The lower end of a prosthetic ankle's oil cylinder needs a cover that holds in everything below the piston. From the cylinder's axis at the body's end face, a rod guide's spigot stands out 4 mm, 20 mm across, round a sliding 12.7 mm rod that needs a wiper ring of 1.5 mm cord.

Three plugs have 6 mm necks that pass through the cover at (13.5, −11.8), (11.9, 17.0) and (19.2, 1.6). The first two are held by clips just below 4.5 mm, and each carries a 3 mm lead with its connector already fitted, so the cover must go on and off past the leads. Oil at up to 1 MPa pushes guide and plugs out with about 0.6 kN in all, and at the end of its travel the piston can add about 0.5 kN through the guide. Keep to the body's outline. Sweat can reach the cover, and five are made a year.

The leads decide the shape. A 3.2 mm slot runs from each of the two lead holes out to the rim, so the leads are laid in from the side, and the cap then slides up the rod and over the necks. No connector has to be cut off for a repair.

It is milled from 7075-T6 and anodised clear. The plate is 4.5 mm thick, to suit the clips. Guide spigot and wiper need 4 + 1.8 mm of depth, more than the plate has, so a boss round the rod adds 2.2 mm and leaves a 0.9 mm lip under the wiper. The rod hole is 13 mm and doesn't touch the rod, which the guide alone steers.

Four M2.5 screws hold the 1.1 kN, but not evenly. It acts about 4.6 mm from the rod's axis towards the plugs, close to the line between the two screws beside the rod, at (3.7, −15.3) and (1.2, 16). These two take about 490 N each, and the two among the plugs about 70 N each. Even in stainless A2-70, an M2.5 screw yields only at about 1.5 kN. The two beside the rod stand in notches that leave 2.5 mm under their heads. There the plate bends to about 490 × 2.75 / (5.5 × 2.5² / 6) = 235 MPa, under half of the 500 MPa at which 7075-T6 yields. The neck holes are 6.1 mm.

CAD program (CadQuery, mm):

```python
"""End cap. z runs up to 0 at the body's end in the actuator."""

import math
import cadquery as cq


def polar(radius, angle, about=(0, 0)):
    return (about[0] + radius * math.cos(math.radians(angle)), about[1] + radius * math.sin(math.radians(angle)))


LEAD_IN = 0.4
BODY_L = 68
MODULE = 0.5
HELIX = 25
PINION_TEETH = 20
WHEEL_TEETH = 45
CENTRES = MODULE * (PINION_TEETH + WHEEL_TEETH) / 2 / math.cos(math.radians(HELIX))
MOTOR_ANGLE, VALVE_ANGLE, VALVE_OFFSET = -41, 55, 20.8
AXIS, MOTOR, VALVE = (0, 0), polar(CENTRES, MOTOR_ANGLE), polar(VALVE_OFFSET, VALVE_ANGLE)
ACCUMULATOR = (19.2, 1.6)
END_SCREWS = [(3.7, -15.3), (20.6, -6.9), (19.7, 11.3), (1.2, 16)]
END_EARS, END_EAR_T, END_NOTCH_D = (END_SCREWS[0], END_SCREWS[3]), 2.5, 5.5  # these two heads are sunk in notches of the end cap
BARREL_END = [(AXIS, 14.3, 3), (END_SCREWS[0], 2.6, 1.6), (MOTOR, 7.5, 0), (ACCUMULATOR, 7.3, 0), (VALVE, 8.3, 1.6), (END_SCREWS[3], 2.6, 3)]
POCKET_D = 12
GUIDE_SPIGOT_D = 20
GUIDE_END_Z = -72
ROD_GROOVE_D = 15.3
END_CAP_T, END_BOSS_H, END_BOSS_D, END_EDGE_R, WIPER_W, ROD_HOLE_D = 4.5, 2.2, 23, 1, 1.8, 13
PLUG_HOLE_D = 6.1
LEAD_WAY_W = 3.2
CLEARANCE = {1.6: 1.8, 2: 2.2, 2.5: 2.7, 3: 3.4, 4: 4.5, 5: 5.5}


def lobed(lobes):
    """The outline round a ring of lobes."""
    links = []
    for (a, ra, hollow), (b, rb, _) in zip(lobes, lobes[1:] + lobes[:1]):
        gap, heading = math.dist(a, b), math.degrees(math.atan2(b[1] - a[1], b[0] - a[0]))
        if hollow:
            leave = heading - math.degrees(math.acos((gap**2 + (ra + hollow) ** 2 - (rb + hollow) ** 2) / (2 * gap * (ra + hollow))))
            centre = polar(ra + hollow, leave, a)
            arrive = math.degrees(math.atan2(centre[1] - b[1], centre[0] - b[0]))
            middle = polar(hollow, leave + 180 - (leave - arrive) % 360 / 2, centre)
        else:
            leave = arrive = heading - math.degrees(math.acos((ra - rb) / gap))
            middle = None
        links.append((leave, arrive, middle, polar(rb, arrive, b)))
    outline = cq.Workplane("XY").moveTo(*links[-1][3])
    for (centre, radius, _), (_, start, _, _), (end, _, middle, reach) in zip(lobes, links[-1:] + links, links):
        sweep = (end - start) % 360
        outline = outline.threePointArc(polar(radius, start + sweep / 2, centre), polar(radius, end, centre))
        outline = outline.threePointArc(middle, reach) if middle else outline.lineTo(*reach)
    return outline.close()


def turned(profile):
    """Revolves (radius, height) corners about z."""
    return cq.Workplane("XZ").polyline(profile).close().revolve(360, (0, 0), (0, 1))


cap = lobed(BARREL_END).extrude(-END_CAP_T).faces("<Z").edges().fillet(END_EDGE_R)

boss_z = -END_CAP_T - END_BOSS_H
cap = cap.union(turned([(0, -END_CAP_T), (END_BOSS_D / 2, -END_CAP_T), (END_BOSS_D / 2 - END_BOSS_H, boss_z), (0, boss_z)]))

recess = -BODY_L - GUIDE_END_Z
cap = cap.cut(
    turned(
        [
            (0, 0),
            (GUIDE_SPIGOT_D / 2 + LEAD_IN, 0),
            (GUIDE_SPIGOT_D / 2, -LEAD_IN),
            (GUIDE_SPIGOT_D / 2, -recess),
            (ROD_GROOVE_D / 2, -recess),
            (ROD_GROOVE_D / 2, -recess - WIPER_W),
            (ROD_HOLE_D / 2, -recess - WIPER_W),
            (ROD_HOLE_D / 2, boss_z),
            (0, boss_z),
        ]
    )
)

cap = cap.pushPoints([MOTOR, VALVE, ACCUMULATOR]).cskHole(PLUG_HOLE_D, PLUG_HOLE_D + 2 * 0.3, 90)
cap = cap.pushPoints(END_SCREWS).hole(CLEARANCE[2.5])
cap = cap.cut(cq.Workplane("XY", origin=(0, 0, -END_EAR_T)).pushPoints(END_EARS).circle(END_NOTCH_D / 2).extrude(-END_CAP_T))

# From each wire plug out to the end cap's rim: once the cap is down off the necks, the leads slip out sideways.
for centre, angle in ((MOTOR, MOTOR_ANGLE), (VALVE, VALVE_ANGLE)):
    way = (
        cq.Workplane("XY")
        .pushPoints([polar(POCKET_D / 2, angle, centre)])
        .slot2D(POCKET_D + LEAD_WAY_W, LEAD_WAY_W, angle)
        .extrude(-END_CAP_T)
    )
    cap = cap.cut(way)

result = cap
```
